A robot arm's frame turns a little more than ±180° on its fixed base. A loose pin on the base must then catch a lug under the frame, from either side. Heights are from the pin's pivot.

- Pivot: a shoulder screw, 12 mm across, level and pointing at the turning axis.
- The pin swings in a slot 38.4 mm deep along the screw. The slot's flanks stop it at 25° to either side, up to about 38 mm above the pivot and in a pocket reaching 41 mm below.
- The lug's lower edge passes at 108 mm; the frame above it passes at 155 mm.
- The blow brings 3.0 kJ. The pin may bend, and is then replaced, but it must not let the lug past.
- The screw must not take the blow.
- Scale and water around it.
- 1,500 a year.

The pin has to absorb energy once, so it should bend a long way without breaking. Heat-treated 42CrMo4 bright bar does that, and needs only facing, chamfering and a cross hole. Zinc plating keeps it from rusting fast in its slot.

At 38 mm across it fills the slot. Its full plastic moment is 38³/6 × 700 MPa = 6.4 kNm. Flank and lug bear on opposite sides of the leaning pin, so along it they are only 70/cos 25° − 38 × tan 25° = 60 mm apart. It starts to bend at 6.4/0.060 = 107 kN, and 3.0 kJ bends it by 3.0/6.4 = 0.47 rad, or 27°. It reaches 143 mm above the pivot, which keeps it behind the lug while it leans and bends, and leaves 12 mm under the frame. I estimate 4.2 kJ before the lug would clear it, still to be tested.

A tail of 34 mm below the pivot leans on the slot's opposite flank. With the hole at 12.5 mm, loose on the screw, the two flanks take the blow.

The part in CadQuery (millimetres):

```python
"""Stop pin."""

import cadquery as cq

STOP_PIN_D = 38
STOP_PIN_ENDS = (-34, 143)
STOP_SCREW = (12, 40)

pin = (
    cq.Workplane("XY", origin=(0, 0, STOP_PIN_ENDS[0]))
    .circle(STOP_PIN_D / 2)
    .extrude(STOP_PIN_ENDS[1] - STOP_PIN_ENDS[0])
    .edges("%CIRCLE")
    .chamfer(1)
)

pivot = (
    cq.Workplane("YZ")
    .circle((STOP_SCREW[0] + 0.5) / 2)  # loose, so that the slot takes the blow and not the screw
    .extrude(STOP_PIN_D, both=True)
)

result = pin.cut(pivot)
```
